Under the deck frame of a tracked carrier, three members run across the hull between side walls 404 mm apart: one carries the lid near mid-length, and two, 85 mm apart, carry a crane's pedestal on a plate 304 mm wide. Taking the frame's underside as datum, a cable passes with its top 45 mm below it, and two lugs for a strain sensor are welded under one member, 40 mm to each side of the middle. The crane's moment of 850 N m presses that member down with about 10 kN over its middle 304 mm; the hull is a steel box that must stay dry inside, and 600 are needed a year.

I use one piece for all three places and size it for the pedestal. Square tube of 40 x 40 x 2 in S235 leaves 5 mm above the cable and gives the frame a flat seat, 32 mm wide between the rounded corners. Apart from one small hole, sawing to 404 mm is all the shaping it needs.

The load ends 50 mm from each wall, so the moment at the middle is 5,000 N x (202 - 76) mm = 630 N m. With the rounded corners and the vent hole taken off, the section has about 3,200 mm3, and the stress is just under 200 MPa against 235. That is close, but it assumes that the two members carry the crane alone, without the plates welded on top of them.

Welding shuts both ends, so a 5 mm hole lets the hot air out. It goes through the lower wall at mid-length: there it opens into the dry hull and lies between the sensor's lugs.

The part in FreeCAD (millimetres):

```python
"""Cross member, along X from one side wall; the tube's axis is z = 0 and the frame's underside z = 20."""

import FreeCAD as App
import Part
from FreeCAD import Vector

VENT_D = 5  # in every tube that welding shuts
TUBE, TUBE_WALL = 40, 2
HULL_W = 410
WALL = 3
INSIDE_W = HULL_W - 2 * WALL


def rounded_bar(w, h, r, length):
    """Solid bar along X with rounded long edges: w along Y, h along Z."""
    bar = Part.makeBox(length, w, h, Vector(0, -w / 2, -h / 2))
    long_edges = [e for e in bar.Edges if e.BoundBox.XLength > length / 2]
    return bar.makeFillet(r, long_edges)


def box_section(w, h, wall, length, r=None):
    """Hollow section across X: w along Y, h along Z."""
    r = r or 2 * wall
    outer = rounded_bar(w, h, r, length)
    inner = rounded_bar(w - 2 * wall, h - 2 * wall, r - wall, length)
    return outer.cut(inner)


member = box_section(TUBE, TUBE, TUBE_WALL, INSIDE_W)
vent = Part.makeCylinder(VENT_D / 2, TUBE, Vector(INSIDE_W / 2, 0, -TUBE))
member = member.cut(vent)

result = member
Part.show(result)
```
